Our beach rover carries one heavy battery low in its frame, and it must not slide when the rover drops off a ridge. Please design what it sits in. One a year.

The battery is 350 mm long, 167 mm wide and weighs 23 kg; allow 2 mm over size. It stands on a 3 mm rubber mat. Below are two slotted bars, 20 mm wide, running lengthwise 25 mm each side of the battery's middle. They take M5 slot nuts at any place along them.

The room round the battery's middle is 400 mm long and 190 mm wide, between frame posts. A strap will hold the battery down, so you only need to stop it moving sideways and endways. Take 2 g, or 450 N, in either direction. Salt water splashes in from below and has to drain out again.

A flat sheet with four upturned lips holds the battery on all sides without welding. Inside it measures 355 × 172 mm, so a battery 2 mm over size still drops in.

I use 3 mm 5052 aluminium, which bends well and resists salt, laser-cut and powder coated. The inside bend radius is 4 mm. The lips stand 18 mm high from the underside; after the sheet and the mat, 12 mm still overlaps the battery. If 450 N pushes at the top edge of a 160 mm end lip, the stress at its root is 450 × 16.5 / 240 = 31 N/mm², far below yield.

The lips stop short of the corners. That keeps the bends apart, and water runs out there. Four 5.5 mm holes, 25 mm each side of the middle, lie over the bars' slots.

The model, in CadQuery:

```python
"""Battery tray. Four lips keep the battery from sliding, and the strap holds it down."""

import cadquery as cq

BEARER_Y = 25
M5 = 5.5
TRAY_SCREWS = (-120, 90)
TRAY_T, TRAY_BEND_R, TRAY_LIP, TRAY_INSIDE, TRAY_CORNER = 3, 4, 18, (355, 172), 2  # it takes a battery that is 2 mm over size


def bent_lip(flat, half):
    """A lip on the +x side, with its bend, that overlaps the flat sheet by 1 mm."""
    return (
        cq.Workplane("XZ")
        .moveTo(flat - 1, 0)
        .lineTo(flat, 0)
        .tangentArcPoint((flat + reach, reach), relative=False)
        .lineTo(flat + reach, TRAY_LIP)
        .lineTo(flat + TRAY_BEND_R, TRAY_LIP)
        .lineTo(flat + TRAY_BEND_R, reach)
        .tangentArcPoint((flat, TRAY_T), relative=False)
        .lineTo(flat - 1, TRAY_T)
        .close()
        .extrude(half - TRAY_CORNER, both=True)
    )


TRAY_HOLES = [(x, s * BEARER_Y) for x in TRAY_SCREWS for s in (-1, 1)]
TRAY_FLAT = [inside / 2 - TRAY_BEND_R for inside in TRAY_INSIDE]  # from the middle to where the bends begin

(a, b), reach = TRAY_FLAT, TRAY_BEND_R + TRAY_T
part = cq.Workplane("XY").box(2 * a, 2 * b, TRAY_T, centered=(True, True, False))
for angle, flat, half in ((0, a, b), (180, a, b), (90, b, a), (270, b, a)):
    part = part.union(bent_lip(flat, half).rotate((0, 0, 0), (0, 0, 1), angle))
part = part.cut(cq.Workplane("XY").pushPoints(TRAY_HOLES).circle(M5 / 2).extrude(TRAY_T))

result = part
```
